- The fixed arcing contact of a breaker pole. The arcing finger touches it first on closing and leaves it last on opening, so the arc starts here and then climbs the runner behind it.
- Datum: x from the pole's middle, y back, z up.
- Carrier: a steel runner 40 mm wide. Its front face lies at y 181 and is flat from z 242 upward; below that it bends away.
- Mating part: a finger tip 8 mm wide and 12 mm high, crowned to a 30 mm radius. With the contacts closed it is centred at x 0, z 250, and touches at y 178.
- Contact force about 28 N.
- Duty: 10,000 operations, with fault currents up to 110 kA peak in the pole.
- Quantity: 10,500 a year.

This contact exists to be burnt in place of the main ones, so the material comes first. In tungsten-copper the tungsten skeleton stands up to the arc while the copper carries the current. It can't sensibly be cast, so the tip is pressed from powder and sintered to shape, then brazed to the runner.

It is a flat plate of 20 x 14 x 3 mm. The finger's tip is already crowned, so a flat face gives a defined touch and needs no alignment.

The 3 mm thickness fills the distance from the runner's face to the contact plane. The 20 mm width leaves 6 mm on each side of the finger's tip, so an arc root that wanders sideways still stands on tungsten. The 14 mm height covers the finger's tip with 1 mm over at each end, and keeps the lower edge 1 mm above the runner's bend, so the whole back lies on flat steel for brazing.

CAD program (FreeCAD, mm):

```python
"""Runner tip, lying on its brazed back: x across, y up the runner, z forward to the finger.
The origin, in the middle of the back, stands at x 0, y 181, z 250 in the pole.
"""

import FreeCAD as App
import Part
from FreeCAD import Vector

TIP_T = 3

result = Part.makeBox(20, 14, TIP_T, Vector(-20 / 2, -14 / 2, 0))
Part.show(result)
```
